A ring is wanted to finish the top of a temperature-controlled aluminium well where it comes up through an instrument's deck, and to keep spills from running down beside it. Heights count from the well's top face. The well has an M64 x 1 outside thread over its upper 10 mm and a 55.4 mm mouth, into which users lower a 52 mm glass vessel. The deck's top lies at +2, with a 70.6 mm hole; a 3 mm sponge gasket, 69 to 76 mm in diameter, lies on it and should be squeezed to 2. Foam insulation round the well ends at -9, and the seated vessel's skirt comes down to +9. The well runs from cool to hand-warm, and culture medium gets spilt here. Yearly need: 240.

The gasket's squeezed top lies at +4 and the vessel's skirt at +9, so the flange has 5 mm of height to live in. I make it 4 mm thick, ending at +8, and 76 mm across to cover the gasket.

Below it a 69 mm sleeve passes the deck's hole with 0.8 mm all round and carries the M64 x 1 thread down to -9, where the insulation starts. The sleeve's wall is 2.5 mm over the thread. A relief 2 mm wide ends the thread, so the inner shoulder can seat on the well's top and set the gasket's squeeze.

Acetal conducts far less heat than aluminium, so the exposed ring stays nearer room temperature and gathers less condensate. It also won't chip the glass. The part is turned from tube.

The bore continues the well's 55.4 mm mouth, with a 1.5 mm chamfer to guide the vessel. The outer top edge is rounded by 3 mm.

The part in FreeCAD (millimetres):

```python
"""Collar. Screwed onto the well with PTFE tape, it presses its gasket on the deck."""

import FreeCAD as App
import Part
from FreeCAD import Vector

EDGE = 0.5  # broken edges and lead-ins
DECK_Z = 168
SPONGE_FITTED = 2
PLATE_Z = 90
PLATE_T = 6
WELL_Z = PLATE_Z + PLATE_T
WELL_D = 64
WELL_H = 70
WELL_MOUTH = 55.4
COLLAR_D, COLLAR_TOP, COLLAR_SLEEVE, COLLAR_LOW, COLLAR_LEAD, COLLAR_R = 76, 8, 69, -9, 1.5, 3
COLLAR_SEAT = DECK_Z + SPONGE_FITTED - WELL_Z - WELL_H
RELIEF_W = 2
RELIEF = 0.4


def half_section(corners):
    """Half the section of a round piece, through corners (diameter, z) or (diameter, z, chamfer)."""
    points, out = [Vector(c[0] / 2, 0, c[1]) for c in corners], []
    for k, (c, point) in enumerate(zip(corners, points)):
        if len(c) > 2:
            for j in (k - 1, k + 1):
                direction = points[j % len(points)] - point
                direction.normalize()
                out.append(point + direction * c[2])
        else:
            out.append(point)
    return Part.Face(Part.makePolygon(out + [out[0]]))


collar = half_section([(WELL_D, COLLAR_LOW, 0.8), (COLLAR_SLEEVE, COLLAR_LOW, EDGE), (COLLAR_SLEEVE, COLLAR_SEAT), (COLLAR_D, COLLAR_SEAT), (COLLAR_D, COLLAR_TOP),
                       (WELL_MOUTH, COLLAR_TOP, COLLAR_LEAD), (WELL_MOUTH, 0), (WELL_D + RELIEF, 0),
                       (WELL_D + RELIEF, -RELIEF_W), (WELL_D, -RELIEF_W)]).revolve(Vector(0, 0, 0), Vector(0, 0, 1), 360)
rim = [e for e in collar.Edges if isinstance(e.Curve, Part.Circle)
       and abs(e.Curve.Radius - COLLAR_D / 2) < 1e-4 and abs(e.CenterOfMass.z - COLLAR_TOP) < 1e-4]
collar = collar.makeFillet(COLLAR_R, rim)

result = collar
Part.show(result)
```
